Rear half of a robot's left arm, which a child turns by hand.

Datum: the point where the shoulder's axis leaves the torso; the axis rises 14° outward. The arm parts in the upright plane through it.
- Torso bore: 11.6 mm, split in the same plane, with an inner face 4.2 mm deep.
- An O-ring, 9 x 1.5 mm, gives friction in this bore, squeezed by about a fifth.
- Front half: a lip enters 1.7 mm past the seam, round the hand. Its screw boss ends there, 19.8 mm out and 25 mm down; 2 mm screw, driven from behind.
- A coloured patch on the upper arm has two 3 mm pegs on the seam, 12 mm apart, and is cemented.
- The foot's top lies 47 mm below.
- The whole arm bears 30 N pulled along the axis, 15 N on this half.
- Smooth to the touch; toy drop tests.
- 50,000 a year.

The bore is split, so the arm can carry its own bearing: half of an 11.3 mm peg with a 14.4 mm flange behind the bore's inner face. Nothing has to be pushed through or screwed at the shoulder. The O-ring's groove is 9.2 mm across, which leaves 1.2 mm for a 1.5 mm cord, a squeeze of a fifth. The peg has a 5.6 mm bore to keep its wall even. At the groove this half has 21 mm², so 15 N makes 0.7 MPa.

The arm is a hollow egg of white ABS, 2.2 mm thick, whose whole length is 60 mm; it hangs splayed by 28° and ends well above the foot. A flat on the upper arm seats the patch. Its cemented pegs sit half in each shell and hold the top together, so a single screw near the hand is enough. That screw sits in a well with 2 mm of plastic under its head. A step inside the edge takes the front half's lip.

The model, in CadQuery:

```python
"""Left arm rear."""

import math
import cadquery as cq

WALL = 2.2
DRAFT, CORE_DRAFT = 0.75, 0.6
LIP = 1.7  # the front shells' lips and bosses reach so far past the seam
PAST = 4  # skins run so far past the seam before they are trimmed
SMALL_CLEAR, SMALL_WELL = 2.3, 4.3  # for 2 mm thread-forming screws
TUBE = 1.4
SHOULDER_TILT = 14
ARM_X, ARM_Z, ARM_SPLAY, ARM_LONG, ARM_WIDE, ARM_THICK = 12.6, -9, 28, 30, 20.6, 12  # centre, and half sizes
PATCH_OUT = 6.9
PATCH_UP = 10.2
PATCH_TILT = 12.8
PATCH_PEG = 3
PATCH_PEG_AT = (-6, 6)
ARM_SCREW = (19.8, -25)
PEG_D, PEG_BORE, PEG_SEAT, PEG_FLANGE, PEG_FLANGE_T = 11.3, 5.6, 4.2, 14.4, 2
ORING_GROOVE = 9.2


def slope(angle):
    return math.tan(math.radians(angle))


def turn(axis, angle):
    return cq.Location((0, 0, 0), axis, angle)


X, Y, Z = (1, 0, 0), (0, 1, 0), (0, 0, 1)
ARM = cq.Location((ARM_X, 0, ARM_Z), Y, -ARM_SPLAY)  # z along the arm, x out of its back
ARM_SEAM = ARM * turn(Z, 180) * turn(X, 90)  # z from the seam to the rear wall, y along the arm
PIVOT = turn(Y, 90 - SHOULDER_TILT)  # z outward along the shoulder's axis, x down
PATCH_SEAT = ARM * cq.Location((PATCH_OUT, 0, PATCH_UP), Y, 90 - PATCH_TILT)  # z out of the patch, x down the arm


def oval(half, long, z, count=36):
    """A closed curve, starting at the bottom."""
    points = []
    for k in range(count):
        a = math.tau * k / count
        points.append(cq.Vector(half * math.sin(a), -long * math.cos(a), z))
    edge = cq.Edge.makeSpline(points, periodic=True, parameters=[float(k) for k in range(count + 1)])
    return cq.Wire.assembleEdges([edge])


def dome(half, long, deep):
    """An oval that closes over deep along z. It starts a little under z = 0, and its tip is a small flat, 1.4 x 3.5 mm on the arm."""
    first, last, sections = -math.asin(min(PAST / deep, 0.3)), math.acos(0.7 / half), []
    for k in range(15):
        a = first + (last - first) * k / 14
        sections.append(oval(half * math.cos(a), long * math.cos(a), deep * math.sin(a)))
    return cq.Solid.makeLoft(sections)


def boss(d, length, y, draft=DRAFT):
    """Round, d across at y, growing by the draft over its length."""
    return cq.Workplane(obj=cq.Solid.makeCone(
        d / 2, d / 2 + length * slope(draft), length,
        cq.Vector(ARM_SCREW[0], y, ARM_SCREW[1]), cq.Vector(0, 1, 0)))


def flat_cut(seat, inset):
    """What is taken off the arm above z = -inset, falling away from the seam by the draft."""
    place = seat * cq.Location((0, 0, -inset), X, -DRAFT)
    return cq.Workplane(cq.Plane(place)).box(100, 100, 30, centered=(True, True, False))


def arm_skin(inset=0.0):
    egg = dome(ARM_THICK - inset, ARM_LONG - inset, ARM_WIDE - inset).moved(ARM_SEAM)
    return (
        cq.Workplane(obj=egg)
        .cut(flat_cut(PATCH_SEAT, inset))
        .cut(flat_cut(PIVOT * turn(Y, 180), inset))
    )


def arm_outline(inset):
    """The hand's outline at the seam, for the lip."""
    seam = cq.Plane(ARM_SEAM)
    hand = (
        cq.Workplane(seam)
        .center(0, -11 - inset - ARM_LONG / 2)
        .rect(4 * ARM_THICK, ARM_LONG)
        .extrude(LIP)
    )
    return cq.Workplane(seam).ellipse(ARM_THICK - inset, ARM_LONG - inset).extrude(LIP).intersect(hand)


def arm_peg():
    """The shoulder's journal with its O-ring groove and flange.."""
    r, groove, neck = PEG_D / 2, ORING_GROOVE / 2, -PEG_SEAT - 0.2
    peg = (
        cq.Workplane("XZ")
        .polyline([
            (0, 1), (r, 1), (r, -1.1), (groove, -1.2), (groove, -3.2), (r, -3.3), (r, neck),
            (PEG_FLANGE / 2, neck - 0.05), (PEG_FLANGE / 2, neck - PEG_FLANGE_T + 0.1), (0, neck - PEG_FLANGE_T),
        ])
        .close()
        .revolve(360, (0, 0, 0), (0, 1, 0))
    )
    return cq.Workplane(obj=peg.val().moved(PIVOT))


def arm_rear():
    # All that lies behind the seam
    half_space = cq.Workplane("XY").box(600, 300, 600, centered=(True, False, True))

    room = arm_skin(WALL).cut(boss(SMALL_WELL + 2 * TUBE, ARM_WIDE, LIP))

    screw_hole = (
        cq.Workplane(cq.Plane(origin=(ARM_SCREW[0], LIP, ARM_SCREW[1]), xDir=X, normal=Y))
        .circle(SMALL_CLEAR / 2)
        .extrude(3)
    )
    peg_bore = (
        cq.Workplane(cq.Plane(PIVOT))
        .workplane(offset=-PEG_SEAT - 3)
        .circle(PEG_BORE / 2)
        .extrude(PEG_SEAT + 3 + WALL + 0.5)
    )
    patch_holes = (
        cq.Workplane(cq.Plane(PATCH_SEAT))
        .workplane(offset=-WALL - 0.5)
        .pushPoints([(x, 0) for x in PATCH_PEG_AT])
        .circle((PATCH_PEG + 0.1) / 2)
        .extrude(WALL + 1)
    )

    return (
        arm_skin()
        .intersect(half_space)
        .union(arm_peg().intersect(half_space))
        .cut(room)
        .cut(arm_outline(WALL / 2 - 0.1))
        .cut(screw_hole)
        .cut(boss(SMALL_WELL, ARM_WIDE, LIP + 2, CORE_DRAFT))
        .cut(peg_bore)
        .cut(patch_holes)
    )


result = arm_rear()
```
